Design the upright plate that carries the drive of a lifting carriage, 24 a year. Datum: middle of its lower edge; (across, up) in mm.

- Side cheeks: inner faces 644 apart, 1,000 high. A horizontal seat plate meets the front at 488 to 500 up.
- Reducer: 110 pilot, bearing over 5, at (50, 365); four M10 on a 200 square. Its pinion, 54 behind the front face, pushes vertically with up to 20 kN and 800 N m, and its 20-degree teeth push it sideways with 7.3 kN.
- Parking lock: two M12 bolts at 870 and 910 up, sliding from 58 to 70 across.
- Servo drive: M5 at (-203, 170), (-7, 170). Resistor: M5 at (245, 272), (245, 468).
- Circuit board: M3 on 88 x 58 around (170, 150).
- Cable entries: M32x1.5 at (-15, 60), M20x1.5 at (-280, 45).
- Cover: M4 into the lower edge at ±110 across.

Rain and cement dust outside.

One S235 plate, 644 x 1,000 x 10 mm, closes the space between the cheeks and is welded to them and to the seat. It is laser-cut, drilled and tapped, then powder coated with threads and the reducer's bore masked.

The pinion's push goes through the reducer's pilot, not its screws: 20 kN vertically and 7.3 kN sideways make 21.3 kN, and 21,300/(110 x 5) = 39 MPa on the bore's edge. That bore is milled, since it sets the pinion's place. The torque leaves 800/(4 x 0.141) = 1.4 kN on each M10 screw; the lever adds (20 + 7.3) x 54/400 = 3.7 kN of pull on the worst one.

Ten millimetres gives the M10 screws a full diameter of thread, and leaves 3 mm beside the M4 threads in the lower edge. The parking lock gets two slots, 13.5 mm wide with 12 mm of travel. Drive, resistor, board and cable entries screw into tapped holes, so nothing loose sits behind the plate. A 220 mm round window at (0, 700) takes out 3 kg.

The model, in OpenSCAD:

```openscad
// Lift back.

$fn = 192;
eps = 0.01;

CLEAR_12 = 13.5;
PITCH_4 = 0.7;
THREAD_L_4 = 10;
DEPTH = 500;
CHEEK_GAP = 72;
TEETH = 20;
LIFT_GEAR_MODULE = 4;
LIFT_PINION_V = 50;
LIFT_PINION_Z = 365;
LIFT_RACK_V = LIFT_PINION_V + LIFT_GEAR_MODULE * TEETH / 2;
LIFT_DRIVE_PILOT = 110;
LIFT_DRIVE_SCREW = 10;
LIFT_DRIVE_OFF = 100;
AMP_SCREW = 98;
BOARD_HOLES = [for (x = [-44, 44], y = [-29, 29]) [x, y]];
SOCKET = 32;
SMALL_GLAND = 20;
LIFT_H = 1000;
LIFT_HALF = DEPTH / 2 + CHEEK_GAP;
BACK_T = 10;
BACK_WINDOW = 220;
BACK_WINDOW_Z = 700;
DOG_SLIDE = 12;
DOG_AT = [LIFT_RACK_V - DOG_SLIDE, 890];
DOG_BOLTS = [[-20, -20], [20, -20]];  // [z, v]
LIFT_AMP_AT = [-105, 170];
LIFT_BOARD_AT = [170, 150];
LIFT_SOCKET_AT = [-15, 60];
LIFT_SENSOR_AT = [-280, 45];
LIFT_RESISTOR_AT = [245, 370];  // it takes the 385 W that a lift drive gets back on the way down
COVER_EDGE_V = [-110, 110];  // screws into the edges of seat and back

function around(centre, points) = [for (p = points) centre + p];

function corners(x, y) = [for (i = [-1, 1], j = [-1, 1]) [i * x, j * y]];

function drive_holes(off, centre = [0, 0]) = around(centre, corners(off, off));

function amp_holes(centre, upright = false) =
    around(centre, [for (off = [-AMP_SCREW, AMP_SCREW]) upright ? [0, off] : [off, 0]]);

function drilled_depth(d, pitch, thread) = round(10 * (thread + 3 * pitch + 0.3 * d)) / 10;

LIFT_PINION_AT = [LIFT_PINION_V, LIFT_PINION_Z];
// [diameter, centres]
BACK_TAPS = [
    [LIFT_DRIVE_SCREW, drive_holes(LIFT_DRIVE_OFF, LIFT_PINION_AT)],
    [5, concat(amp_holes(LIFT_AMP_AT), amp_holes(LIFT_RESISTOR_AT, true))],
    [3, around(LIFT_BOARD_AT, BOARD_HOLES)],
    [SOCKET, [LIFT_SOCKET_AT]],
    [SMALL_GLAND, [LIFT_SENSOR_AT]]
];

module hole_sketch(rows) {
    for (row = rows, at = row[1])
        translate(at) circle(d = row[0]);
}

module slot(length, d) {
    hull()
        for (x = [-length / 2, length / 2])
            translate([x, 0]) circle(d = d);
}

// The room of a blind tapped hole that enters toward -z: the thread, and the core drill's run beyond it.
module blind_thread(d, pitch, thread) {
    core = (d - pitch) / 2;
    depth = drilled_depth(d, pitch, thread);
    rotate_extrude()
        polygon([
            [0, eps], [0, -depth], [core, 0.6 * core - depth],
            [core, -thread], [d / 2, -thread], [d / 2, eps]
        ]);
}

module back_sketch() {
    difference() {
        translate([-LIFT_HALF, 0]) square([2 * LIFT_HALF, LIFT_H]);
        translate(LIFT_PINION_AT) circle(d = LIFT_DRIVE_PILOT);
        translate([0, BACK_WINDOW_Z]) circle(d = BACK_WINDOW);
        for (bolt = DOG_BOLTS)
            translate(DOG_AT + [bolt[1] + DOG_SLIDE / 2, bolt[0]])
                slot(DOG_SLIDE, CLEAR_12);
        hole_sketch(BACK_TAPS);
    }
}

module back() {
    difference() {
        linear_extrude(height = BACK_T, center = true) back_sketch();
        for (v = COVER_EDGE_V)
            translate([v, 0, 0]) rotate([90, 0, 0])
                blind_thread(4, PITCH_4, THREAD_L_4);
    }
}

back();
```
